The head of a wet tile saw swings on a single horizontal shaft that stands out from a steel post. Distances run from the post's inner face. The post is 25 mm deep, with 2 mm walls bored 24 mm in line, and the shaft is to be welded into both. A 4 mm steel lug, bored 20.1 mm and also welded on, must sit from 36 to 40 mm. Two plastic bushes of 20.04 mm bore turn on the shaft, at 40 to 47 mm and 154 to 161 mm, and the head must not slide off. It weighs about 9 kg, centred 110 mm out, and a hand may add 250 N at 219 mm. The place is wet and gritty, with room out to 185 mm. Yearly need: 3,000.

The bushes rub on this shaft in slurry, so paint wouldn't last. Stainless 304 needs none and can be welded to the post. It is turned from bar and passivated.

The root is 24 mm in diameter and fills both post walls, which hold it square. At 36 mm it steps down to 19.94 mm. The shoulder locates the lug, and the bushes get 0.1 mm of clearance.

The bending moment at the step is 250 x 0.183 + 88 x 0.074 = 52 N·m. On a section of 778 mm³ that is 67 MPa, about a third of the yield strength of 304.

A groove 15 mm in diameter, just beyond the outer bush, takes an E-clip that keeps the head on. The shaft ends at 168 mm with a 1.5 mm chamfer, which leads the bushes on.

The part in OpenSCAD (millimetres):

```openscad
// Support shaft, along z. The post's inner face is at z = -219, and the head is on its +z side.

$fn = 96;

POST_Y = -231.5;
POST_W = 25;
PIVOT_D = 20;
COLLAR_D = 24;
PIVOT_END = -51;
ECLIP = [15, 29, 1.5];
ECLIP_Y = -57.1;
LUG_Y = -179;
LUG_T = 4;

SUPPORT = [
    [COLLAR_D / 2, POST_Y - POST_W / 2],
    [COLLAR_D / 2, LUG_Y - LUG_T],
    [PIVOT_D / 2 - 0.03, LUG_Y - LUG_T],
    [PIVOT_D / 2 - 0.03, PIVOT_END - 1.5],
    [PIVOT_D / 2 - 1.5, PIVOT_END]
];
ECLIP_GROOVE = [ECLIP_Y, ECLIP_Y + ECLIP[2] + 0.05];

// A profile of [radius, z], revolved.
module turned(corners) {
    rotate_extrude() polygon(corners);
}

module shaft() {
    turned(concat([[0, SUPPORT[0][1]]], SUPPORT, [[0, PIVOT_END]]));
}

module groove() {
    turned([
        [ECLIP[0] / 2, ECLIP_GROOVE[0]],
        [PIVOT_D, ECLIP_GROOVE[0]],
        [PIVOT_D, ECLIP_GROOVE[1]],
        [ECLIP[0] / 2, ECLIP_GROOVE[1]]
    ]);
}

difference() {
    shaft();
    groove();
}
```
